- Presses an inked pad on a plastic part with 50 N, and gives way by sliding back in its holder.
- Holder: 12 mm bore, 17 mm deep, flat floor.
- Travel: 5 mm from fully out until it rests on the holder's face. The 50 N is reached at 4 mm.
- Spring: 7 mm outside diameter, 31 mm free, 5.6 N/mm, standing on the bore's floor.
- A fixed 2.5 mm point enters the bore from the side, 5 mm below the holder's face, and reaches to 5 mm from the axis.
- Two screw heads on the holder's face leave a radius of 14.9 mm free.
- Ink pad: 12 mm diameter, 4 mm thick; it may be squeezed by 1 mm.
- Target: a 20 mm pad.
- Ink must not corrode it. 12 a year.

For 50 N the spring must be 50 / 5.6 = 9 mm short of free, so 22 mm long. At that point the head is 1 mm off the holder, and 18 mm lies between the bore's floor and the head. The spring's room therefore runs 4 mm past the shank into the head: 7.3 mm wide and 20 mm deep.

The die is turned from 303, which resists ink and cuts well. The shank is 0.04 mm under the bore and 16 mm long, and 11 mm still guides it when fully out.

Two milled flats, 9.6 mm across and 8 mm long, pass the fixed point. Their lower end meets it when the head is 5 mm off the holder, fully out, and keeps the die in. The wall there is 1.15 mm.

The 22 mm head fits between the screw heads. A 16 mm nose stays within the target. Its seat is 3 mm deep, so the pad stands 1 mm out and the rim stops further squeeze.

CAD program (OpenSCAD, mm):

```openscad
// Stamp die.

$fn = 96;
eps = 0.01;

LEAD_IN = 0.5;
RUNNING = 0.04;
DIE_SHANK_D = 12;
DIE_SHANK_L = 16;
DIE_D = 22;
DIE_L = 8;
DIE_NOSE_D = 16;
DIE_NOSE_L = 9;
PAD_SEAT_D = 12.1;
INK_PAD_T = 4;
INK_SQUEEZE = 1;
DIE_PUSHED = 4;
DIE_RESERVE = 1;
DIE_BORE_L = 17;
DIE_ROOM_D = 7.3;
DIE_SPRING_FITTED = 22;
DOG_D = 2.5;
DOG_DEPTH = 5;
DIE_FLATS = [9.6, 8];  // across, length
DIE_ROOM_END = DIE_SPRING_FITTED - DIE_BORE_L - DIE_RESERVE;
DIE_FLATS_AT = DIE_FLATS[1] / 2 - DIE_RESERVE - DOG_DEPTH - DOG_D / 2 - DIE_PUSHED;

module die_body() {
    shank_r = (DIE_SHANK_D - RUNNING) / 2;
    die_r = DIE_D / 2;
    nose_r = DIE_NOSE_D / 2;

    rotate_extrude()
        polygon([
            [0, -DIE_SHANK_L],
            [shank_r - LEAD_IN, -DIE_SHANK_L],
            [shank_r, -DIE_SHANK_L + LEAD_IN],
            [shank_r, 0],
            [die_r - LEAD_IN, 0],
            [die_r, LEAD_IN],
            [die_r, DIE_L - LEAD_IN],
            [die_r - LEAD_IN, DIE_L],
            [nose_r, DIE_L],
            [nose_r, DIE_L + DIE_NOSE_L],
            [0, DIE_L + DIE_NOSE_L]
        ]);
}

module bore(d, z0, z1) {
    translate([0, 0, z0])
        cylinder(d = d, h = z1 - z0);
}

module spanner_flats(across, length, at) {
    for (side = [-1, 1])
        translate([0, side * across, at])
            cube([2 * across, across, length], center = true);
}

difference() {
    die_body();
    bore(PAD_SEAT_D, DIE_L + DIE_NOSE_L + INK_SQUEEZE - INK_PAD_T, DIE_L + DIE_NOSE_L + eps);
    bore(DIE_ROOM_D, -DIE_SHANK_L - eps, DIE_ROOM_END);
    spanner_flats(DIE_FLATS[0], DIE_FLATS[1], DIE_FLATS_AT);
}
```
